- Shelf for the spray tank behind an orchard cart.
- Datum: the centre of the tank's floor, on the shelf's top face; y to the rear.
- Its only support is the top edge of a 3 mm steel channel, 3 mm below the datum. The channel is 176 mm wide outside, open to the front, and runs from y = −140 to −104.
- The tank's flat floor is about 250 mm wide and 148 deep. Six M6 studs hang from it at x = 0 and ±58, y = ±30. Two pipe sockets, 18 mm across, hang at x = ±36, y = 14.
- The full tank weighs 300 N; rough ground can triple that.
- Room: a post stands at y = −155, and an engine's spark plug cap ends 65 mm below the datum.
- Pesticide drips. 100 a year.

The tank's weight acts 104 mm behind the support, so this shelf is a cantilever. On rough ground it sees 3 × 300 N × 104 mm = 94 N·m. A flat 3 mm plate 188 mm wide would reach 332 MPa and bend for good. With both sides folded down to a depth of 24 mm, the same sheet sees about 96 MPa, against a yield of 235.

I take 3 mm S235, which welds straight onto the channel. Bare, it would rust under the pesticide's drips, so it is painted together with the channel after welding. The folds stand 3 mm outside the channel's cheeks, so the shelf drops over it and can be welded along the top edge.

It runs from y = −145 to 90. That covers the channel, keeps 10 mm from the post, and supports the floor's full depth. Its folds end 41 mm above the spark plug cap.

The studs get 7 mm holes and the sockets 22, which leaves 2 mm round each socket.

The part in OpenSCAD (millimetres):

```openscad
// Tank seat. Its origin is the middle of the tank's floor.

$fn = 96;

HAT_T = 3;
SEAT_X = 94;
SEAT_FROM_Y = 555;
SEAT_TO_Y = 790;
SEAT_H = 24;
TANK_Y = 700;
SUMP_HOLE = 7;
SUMP_STUDS = [for (u = [-58, 0, 58], v = [-30, 30]) [u, v]];
PORT_D = 18;
PORTS = [[-36, 14], [36, 14]];

eps = 0.01;

// Upright profile with rounded top corners; x is half its width.
module arch(x, bottom, top, r) {
    hull() {
        for (side = [-1, 1])
            translate([side * (x - r), top - r])
                circle(r);
        translate([-x, bottom])
            square([2 * x, 1]);
    }
}

// Section of the bent sheet, x and z, seen from the front; the inside radius is HAT_T.
module section() {
    difference() {
        arch(SEAT_X, -SEAT_H, 0, 2 * HAT_T);
        arch(SEAT_X - HAT_T, -SEAT_H - eps, -HAT_T, HAT_T);
    }
}

module holes(d, points) {
    for (p = points)
        translate([p[0], p[1], -HAT_T - eps])
            cylinder(d = d, h = HAT_T + 2 * eps);
}

difference() {
    translate([0, SEAT_TO_Y - TANK_Y, 0])
        rotate([90, 0, 0])
            linear_extrude(SEAT_TO_Y - SEAT_FROM_Y)
                section();
    holes(SUMP_HOLE, SUMP_STUDS);
    holes(PORT_D + 4, PORTS);
}
```
